Each wheel of a small two-wheel robot is driven by a micro servo lying on its side between two plates. This part holds the servo to both plates and stops the robot tipping backwards. One design serves both sides: 3,000 a year.

Datum: the axle, x rearward, y up, in mm.
- Servo body 22.5 long and 12.2 high, centred on x = -5.35. Its ears lie against the part's outer face, with holes at axle height, 27.8 apart. It goes in with lead and plug attached.
- Lower plate: top face at y = -6.25, 3 thick, slot 29.3 × 5.5 centred on x = -5.35, screw hole at x = 23. It ends at x = 26.
- Upper plate: underside at y = 6.25, screw holes at x = -23 and 12.3.
- Floor at y = -30. When the nose lifts, the part must meet the floor at 12 to 15° and take 25 N.
- Stall torque 0.15 N m.

Seen from the side, the whole job fits one flat profile, so I laser-cut it from 5 mm acetal. That is thick enough for 2 mm tapping screws in its edges, with 1.7 of material on each side of a 1.6 pilot hole. The five pilots are drilled in a jig.

A 23 mm cradle, open at the top, lets the servo drop in with its lead and plug. Two screws through the ears then take the torque. Below the cradle, a 29 × 2.8 tab fills the plate's slot and locates the part. The edges at ±6.25 set the distance between the plates.

The leg hangs at x = 30, behind the plate, and ends 6 above the floor in a 2 mm radius. It touches at about 13°. At that tilt 25 N pushes sideways with 5.6 N; over 16 mm this gives 5.6 × 16 ÷ (5 × 4²/6) = 7 MPa. A 1 mm radius eases the leg's root.

CAD program (build123d, mm):

```python
"""Servo bracket. A cradle for the servo, tabbed into the lower plate and screwed to both plates; its leg hangs behind the axle as a skid."""

from build123d import *

ON_FLOOR = (Align.CENTER, Align.CENTER, Align.MIN)
WHEEL_D = 60
AXLE_Z = WHEEL_D / 2
SERVO_L = 22.5
SERVO_NOSE = 5.9
EAR_PITCH = 27.8
SERVO_MID = SERVO_NOSE - SERVO_L / 2
EAR_HOLES = [(SERVO_MID + side * EAR_PITCH / 2, 0) for side in (-1, 1)]
SPACER_H = 12.5
BRACKET_T, BRACKET_FRONT, BRACKET_TOP_END, BRACKET_WINDOW, WINDOW_R = 5, -26.5, 24.5, 23, 0.8
BRACKET_TAB, TAB_H, TAB_LEAD_IN = 29, 2.8, 0.5
SKID_X, SKID_W, SKID_LIFT, SKID_ROOT_R = 30, 4, 6, 1  # the skids meet the floor when the nose has risen 13 degrees
TOP_SCREW_XS, FOOT_SCREW_X, PILOT_D, PILOT_DEPTH = (-23, 12.3), 23, 1.6, 6


def bracket_pilots():
    """Mouth, direction and depth of each pilot hole in a servo bracket."""
    half, middle = SPACER_H / 2, BRACKET_T / 2
    return [*(((x, y, BRACKET_T), (0, 0, -1), BRACKET_T) for x, y in EAR_HOLES),
            *(((x, half, middle), (0, -1, 0), PILOT_DEPTH) for x in TOP_SCREW_XS), ((FOOT_SCREW_X, -half, middle), (0, 1, 0), PILOT_DEPTH)]


def bracket_outline():
    """x as in the robot, y up from the axle."""
    half, skid_front, skid_back = SPACER_H / 2, SKID_X - SKID_W / 2, SKID_X + SKID_W / 2
    heel = SKID_LIFT + SKID_W / 2 - AXLE_Z
    with BuildSketch() as outline:
        with Locations((SERVO_MID, -half)):
            Rectangle(BRACKET_TAB, 2 * TAB_H)
        chamfer(outline.vertices().group_by(Axis.Y)[0], TAB_LEAD_IN)
        Polygon((BRACKET_FRONT, half), (BRACKET_FRONT, -half), (skid_front, -half), (skid_front, heel), (skid_back, heel), (skid_back, -half),
                (BRACKET_TOP_END, half), align=None)
        with Locations((SKID_X, heel)):
            Circle(SKID_W / 2)
        corners = [(skid_front, -half), (skid_back, -half), (BRACKET_TOP_END, half)]
        fillet([outline.vertices().sort_by_distance(corner)[0] for corner in corners], SKID_ROOT_R)
        with Locations((SERVO_MID, half)):  # open at the top, so the servo goes in with its lead
            RectangleRounded(BRACKET_WINDOW, 2 * SPACER_H, WINDOW_R, mode=Mode.SUBTRACT)
    return outline.sketch


outline = bracket_outline()
with BuildPart() as bracket:
    extrude(outline, amount=BRACKET_T)
    for mouth, way, depth in bracket_pilots():
        with Locations(Plane(mouth, z_dir=way)):
            Cylinder(PILOT_D / 2, depth, align=ON_FLOOR, mode=Mode.SUBTRACT)

result = bracket.part
```
